Design the floor and side walls of a diesel tank for a small work vehicle. The whole tank should hold at least 55 litres.

It lies between two chassis rails 420 apart. Straps and rubber pads need 8 on each side. Its floor rests on a flat rubber mat, and the lid's underside is 296 above that mat. Flat plates close both ends; their inner faces are 574 apart. Two cross plates inside have their front faces 229 and 464 behind the front end plate. They are joined to this piece, as are the ends and the lid. A drain fitting goes under the floor on the middle line, 537 behind the front end plate, where the tank is lowest.

Jolts reach 3 g with a full tank. Diesel inside, road water outside. We build 100 vehicles a year.

Fuel tightness is the main concern, so the fewer seams below the fuel level, the better. One sheet folded into a U gives the floor and both sides without a lengthwise seam at the bottom.

I use 3 mm aluminium 5052: it folds and welds well, resists diesel and water, and needs no coating inside. At 3 g, 0.3 m of fuel presses with 7.4 kPa. Between cross plates 232 mm apart that bends the wall to about 22 MPa, which even metal softened by welding bears.

The U is 400 mm wide and 296 high, which leaves 2 mm a side beyond the straps and pads. It is 574 long, so the end plates close over its edges and can be welded from outside. Inside, 394 × 293 × 574 mm makes 66 litres. The folds have a 5 mm inside radius. A 12 mm hole leads to the drain.

The model, in CadQuery:

```python
"""Tank shell, in the vehicle's own sizes: x from the middle line, y back, z up.
The mat's top is at z = -425, and the front end plate's inner face at y = 1023. TANK_U runs over the outsides of both end plates."""

import cadquery as cq

TANK_U = (1020, 1600)
TANK_X = 200
TANK_LOW = -425
TANK_TOP = -129
TANK_T = 3
TANK_R = 5  # inside radius of the folds
TANK_DRAIN_AT = (0, 1560)
TANK_PORT_D = 12

length = TANK_U[1] - TANK_U[0] - 2 * TANK_T
height = TANK_TOP - TANK_LOW

inside = (
    cq.Workplane("XY", origin=(0, TANK_U[0] + TANK_T, TANK_LOW + TANK_T))
    .box(2 * (TANK_X - TANK_T), length, height - TANK_T, centered=(True, False, False))
    .edges("|Y and <Z")
    .fillet(TANK_R)
)

# Sheet folded up at both sides, open at the top and at both ends
shell = (
    cq.Workplane("XY", origin=(0, TANK_U[0] + TANK_T, TANK_LOW))
    .box(2 * TANK_X, length, height, centered=(True, False, False))
    .edges("|Y and <Z")
    .fillet(TANK_R + TANK_T)
    .cut(inside)
)

# Drain hole
drain = (
    cq.Workplane("XY", origin=(0, 0, TANK_LOW))
    .pushPoints([TANK_DRAIN_AT])
    .circle(TANK_PORT_D / 2)
    .extrude(TANK_T)
)

result = shell.cut(drain)
```
